On the shaft of a small servo motor sits the first gear of its train, which drives a plastic wheel at 5 to 1. The wheel has 50 teeth of module 0.3, 20 degrees, with a profile shift of -0.4; its axis is 9.0 mm from the motor's. Measured from the motor's front face, the wheel lies between 2.55 and 3.55 mm, the motor's own boss ends at 1.2 mm, and a fixed roof begins at 3.8 mm; the space round the shaft is 6 mm across. The shaft is steel, knurled, 1.5 mm in diameter. It turns at up to 11,600 rpm and gives 4.4 mN m when blocked. The gearbox is greased and closed, and 320,000 are needed a year.

Ten teeth follow from the 5 to 1 ratio, and a shift of +0.4 keeps the standard centre distance and nearly all undercut away. That leaves a root only 2.5 mm across round a 1.5 mm shaft.

The bore is 1.45 mm, pressed on, so 0.5 mm of wall has to bear a stretch of about 3% for years. A moulded plastic would creep or split there; brass yields a little and holds. Bar is drilled, turned and parted off, then hobbed, and free-cutting C360 suits both steps at this volume.

Tooth load is small: 0.0044 / 0.0015 = 2.9 N with the motor blocked. The length of 2.2 mm therefore comes from the grip on the shaft. From 1.4 to 3.6 mm it covers the whole wheel and leaves 0.2 mm to boss and roof.

The model, in OpenSCAD:

```openscad
// Motor pinion. Its end toward the motor is z = 0, 1.4 mm in front of the motor's front face; PINION_Z counts from 1.8 mm behind that face.

$fn = 96;
eps = 0.01;

gear_module = 0.3;
teeth = 10;
pressure = 20;  // pressure angle
shift = 0.4;    // in modules, as are the depth and the three sizes below
depth = 2.15;   // whole depth
addendum = 0.9;
ROOT_ROUND = 0.3;  // the least rise of the root's round
THINNING = 0.06;   // the thinning for backlash
PINION_Z = [3.2, 5.4];
PINION_BORE = 1.45;

pitch = gear_module * teeth / 2;
base = pitch * cos(pressure);
tip = pitch + gear_module * (shift + addendum);
root = tip - gear_module * depth;
foot = max(base, root + gear_module * ROOT_ROUND);

function polar(radius, degrees) = radius * [cos(degrees), sin(degrees)];

function involute(a) = tan(a) - a * PI / 180;

// Half of a tooth's angle at radius r
function half(r) = 180 / PI * ((PI / 2 + 2 * shift * tan(pressure) - THINNING) / teeth
    + involute(pressure) - involute(acos(min(base / r, 1))));

// Point at radius r on one side (-1 or 1) of tooth k
function on(k, r, side) = polar(r, 360 * k / teeth + side * half(r));

function turn(degrees) = degrees < 0 ? degrees + 360 : degrees;

// Arc from a through b to c in n steps, without its end point
function arc(a, b, c, n) =
    let (
        u = b - a,
        v = c - a,
        d = 2 * cross(u, v),
        centre = a + [v.y * (u * u) - u.y * (v * v), u.x * (v * v) - v.x * (u * u)] / d,
        r = norm(a - centre),
        start = atan2(a.y - centre.y, a.x - centre.x),
        end = atan2(c.y - centre.y, c.x - centre.x),
        sweep = d > 0 ? turn(end - start) : -turn(start - end)
    )
    [for (i = [0 : n - 1]) centre + polar(r, start + sweep * i / n)];

// Involute teeth with a full round between their roots, the first on +x.
module gear_outline() {
    middle = (foot + tip) / 2;
    polygon([
        for (k = [0 : teeth - 1])
            each concat(
                arc(on(k, foot, -1), on(k, middle, -1), on(k, tip, -1), 12),
                [on(k, tip, -1)],
                arc(on(k, tip, 1), on(k, middle, 1), on(k, foot, 1), 12),
                arc(on(k, foot, 1), polar(root, 360 * (k + 0.5) / teeth), on(k + 1, foot, -1), 24)
            )
    ]);
}

module motor_pinion() {
    difference() {
        linear_extrude(PINION_Z[1] - PINION_Z[0])
            gear_outline();
        translate([0, 0, -eps])
            cylinder(d = PINION_BORE, h = 3);
    }
}

motor_pinion();
```
